Two of these, one in front and one behind, close the upper part of a robot's bell-shaped skirt. Measured up from the lower edge, where each is bonded to panels of 138 mm outside radius, a metal frame offers M4 threads at 83 mm, on faces 85 mm left and right of the axis and 14 mm before or behind it; from 236 mm the skirt must disappear inside a torso shell that leaves a radius of 73 mm, and plates of the chest start at 271 mm. Cables and their holders reach 60 mm from the axis before and behind it, but no more than 34 mm to its left and right, visitors may push with 50 N, no piece may exceed 330 mm in length, width or height, and six a year do not pay for a mould.

From 138 mm at the foot the radius falls to 67 mm at the waist. That slips into the torso with about 6 mm to spare, and with a 3 mm wall it leaves 64 mm inside for the cables. The half-shell is 276 mm wide and 268 mm high, so it fits the limit in one piece and overlaps the torso by 32 mm.

It is printed in nylon powder. Flanges 3 mm thick and about 10 mm deep run along the lower edge, for glue, and along both upright edges, which they stiffen. At the waist the upright ones leave only 57 mm to the left and right of the axis, where the cables reach no farther than 34 mm. The uprights stop 0.5 mm short of the middle, so the halves meet with a 1 mm joint. The top has no flange, as nothing is bonded there.

Two 13 mm bosses reach in to the frame's faces. Each has a 4.5 mm hole with 8 mm of material under the screw's head, and a well that sinks the head below the skin. A groove 1 mm wide and 0.5 mm deep runs round the waist at 198 mm.

CAD program (CadQuery, mm):

```python
"""Skirt top, drawn as the front one. z is the height above the robot's ground, so the lower edge lies at 622; -y is the front."""

import math
import cadquery as cq

CLEAR = {2: 2.4, 2.5: 2.9, 3: 3.4, 4: 4.5, 5: 5.5, 6: 6.6, 8: 9}
CAP_HEAD = {2: 3.8, 2.5: 4.5, 3: 5.5, 4: 7, 5: 8.5, 6: 10, 8: 13}
SEAM = 0.5
TOP_RING = (680, 4, 5, 99, 85, 705)
TAB_SCREW_Y = 14
TAB_GRIP = 8
SKIRT = [(236, 225), (237, 265), (235, 300), (229, 340), (222, 380), (213, 420), (203, 460), (190, 500), (175, 540), (157, 580),
         (139, 620), (122, 660), (106, 700), (90, 740), (77, 780), (69, 820), (67, 860), (67, 890)]
SKIRT_WALL, SKIRT_FLANGE = 3, 10
PANEL_TOP_Z = 622
SKIRT_SEAM, WAIST_SEAM_Z = (1, 0.5), 820  # width and depth of the joint lines within a panel


def block(xs, ys, zs):
    return (
        cq.Workplane("XY")
        .box(xs[1] - xs[0], ys[1] - ys[0], zs[1] - zs[0], centered=False)
        .translate((xs[0], ys[0], zs[0]))
    )


def rods(d, start, length):
    """A cylinder outwards along each tab screw's axis, from x = start and its mirror image."""
    rod = (
        cq.Workplane("YZ", origin=(start, -TAB_SCREW_Y, TOP_RING[5]))
        .circle(d / 2)
        .extrude(length)
    )
    return rod.union(rod.mirror("YZ"))


def skirt_body(wall=0):
    """With a wall, the room inside, which runs out at hem and waist."""
    points = []
    for k, (r, z) in enumerate(SKIRT):
        (r0, z0), (r1, z1) = SKIRT[max(k - 1, 0)], SKIRT[min(k + 1, len(SKIRT) - 1)]
        points.append((r - wall * math.hypot(1, (r1 - r0) / (z1 - z0)), z + bool(wall) * ((k == len(SKIRT) - 1) - (k == 0))))
    return (
        cq.Workplane("XZ")
        .moveTo(*points[0])
        .spline(points[1:], includeCurrent=True)
        .lineTo(0, points[-1][1])
        .lineTo(0, points[0][1])
        .close()
        .revolve(360, (0, 0, 0), (0, 1, 0))
    )


ABOVE, BESIDE = 900, 300
xs = (-BESIDE, BESIDE)
zs = (PANEL_TOP_Z, ABOVE)

# Fine groove in the skirt's face, level at the waist
wide, deep = SKIRT_SEAM
grooves = block(xs, (-BESIDE, 0), (WAIST_SEAM_Z - wide / 2, WAIST_SEAM_Z + wide / 2)).cut(skirt_body(deep))

flange = SKIRT_WALL
room = block(
    (xs[0] + flange, xs[1] - flange), (-300, -SEAM - flange), (zs[0] + flange, zs[1] - flange)
).intersect(skirt_body(SKIRT_WALL))

# Bosses that end inside a sculpted wall
bosses = rods(13, TOP_RING[4], 40).intersect(skirt_body(1))

# A clearance hole under each screw's head, and a counterbore over it
head_x = TOP_RING[4] + TAB_GRIP
screw_holes = rods(CLEAR[4], head_x - TAB_GRIP - 1, TAB_GRIP + 1)
screw_wells = rods(CAP_HEAD[4] + 1, head_x, 90)

result = (
    block(xs, (-300, -SEAM), zs)
    .intersect(skirt_body())
    .cut(skirt_body(SKIRT_FLANGE))
    .cut(room)
    .cut(grooves)
    .union(bosses)
    .cut(screw_holes)
    .cut(screw_wells)
)
```
